Below the body of an air-driven resist pump hangs a stem that guides the piston's 8 mm rod, houses its return spring and holds the dose stop, which must stay where it is set. From the body's underside, an M20×1 thread goes up through the 7 mm floor, with a recess of 20.8 × 2 mm for an 18 × 1.5 mm O-ring, and the piston must rest 0.3 mm above that floor; downward come a 3 mm shelf with a 29 mm hole, a spring 18 mm across and 48 mm long whose lower end rests 60 mm down, and the M20×1 stop, 27 mm long, with its top 85 to 99 mm down. The rod slides 14 mm in a bush of 8 × 10 × 8 mm and a 7.5 × 1.5 mm O-ring, air at 414 kPa on the 64 mm piston loads spring and stop with 1.3 kN, and 120 stems are needed a year.

Everything the stem holds is round and on one axis, so it is turned from free-cutting 303 bar, which keeps rod, bush and thread in line.

The threaded nose stands 0.3 mm above the body's floor. The piston rests on it, and air can spread under the whole piston. The relief behind the thread carries the O-ring that seals the body.

Spring and stop push the stem up against the body. The 28 mm shoulder takes the 1.3 kN on about 263 mm², or 5 MPa. It also passes the shelf's hole with 0.5 mm of play.

The spring has a 19 mm bore, and the last 43 mm are threaded for the stop. The stem ends 113 mm down, 1 mm below the stop at full dose. An M4 hole for a lock screw lies 107 mm down, where the stop is present at every setting.

A 3 mm hole 20 mm down vents the spring's room and takes a pin spanner.

CAD program (FreeCAD, mm):

```python
"""Pump stem. Its nose stands proud of the body's floor, and the piston rests on it."""

import math
import FreeCAD as App
import Part
from FreeCAD import Vector

UP = Vector(0, 0, 1)
BACK = Vector(0, 1, 0)
ORIGIN = Vector(0, 0, 0)
RELIEF, RELIEF_W, THREAD_LEAD = 0.8, 2, 0.7  # depth and width of the relief, and the chamfer, of threads of 1 mm pitch
GLAND_DEPTH, GLAND_W = 1.2, 2  # the groove for an O-ring of 1.5
STEM_D = 28
STEM_L = 113
STEM_SEAM, STEM_SEAM_Z = (1.1, 0.4), -101
PUMP_FLOOR = 7
PUMP_ROD = 8
STEM_THREAD = 20
SPRING_TOP = -12
ROD_END = -70
ROD_BUSH = (10, 8)
ROD_RING_Z = -5
PISTON_Z = PUMP_FLOOR + 0.3
DOSE_LOCK_Z = -107
STEM_VENT_Z = -20


def turned(*profile):
    """A profile of (radius, z) turned about z."""
    points = [Vector(x, 0, z) for x, z in (*profile, profile[0])]
    return Part.Face(Part.makePolygon(points)).revolve(ORIGIN, UP, 360)


def stud(d, root, tip):
    """The profile of a thread of 1 mm pitch, from the relief at its shoulder to the chamfer at its tip."""
    r, way = d / 2, math.copysign(1, tip - root)
    return [(r - RELIEF, root), (r - RELIEF, root + way * RELIEF_W), (r, root + way * RELIEF_W), (r, tip - way * THREAD_LEAD), (r - THREAD_LEAD, tip)]


r, thread, rod, bush, seat = STEM_D / 2, STEM_THREAD / 2, PUMP_ROD / 2 + 0.1, ROD_BUSH[0] / 2, PUMP_FLOOR - ROD_BUSH[1]
seam, low, high = r - STEM_SEAM[1], STEM_SEAM_Z, STEM_SEAM_Z + STEM_SEAM[0]
stem = turned((bush + 0.3, PISTON_Z), *stud(STEM_THREAD, 0, PISTON_Z)[::-1], (r, 0), (r, high), (seam, high), (seam, low), (r, low), (r, 1 - STEM_L), (r - 1, -STEM_L), (thread, -STEM_L),
              (thread, ROD_END), (thread - 0.5, ROD_END), (thread - 0.5, SPRING_TOP), (rod, SPRING_TOP), (rod, seat), (bush, seat), (bush, PISTON_Z - 0.8))
stem = stem.cut(Part.makeCylinder(PUMP_ROD / 2 + GLAND_DEPTH, GLAND_W, Vector(0, 0, ROD_RING_Z - GLAND_W / 2)))
stem = stem.cut(Part.makeCylinder(3 / 2, r + 1, Vector(0, 0, STEM_VENT_Z), BACK))  # vents the spring's room and takes a pin spanner
stem = stem.cut(Part.makeCylinder(4 / 2, r + 1, Vector(0, 0, DOSE_LOCK_Z), BACK))  # M4

result = stem
Part.show(result)
```
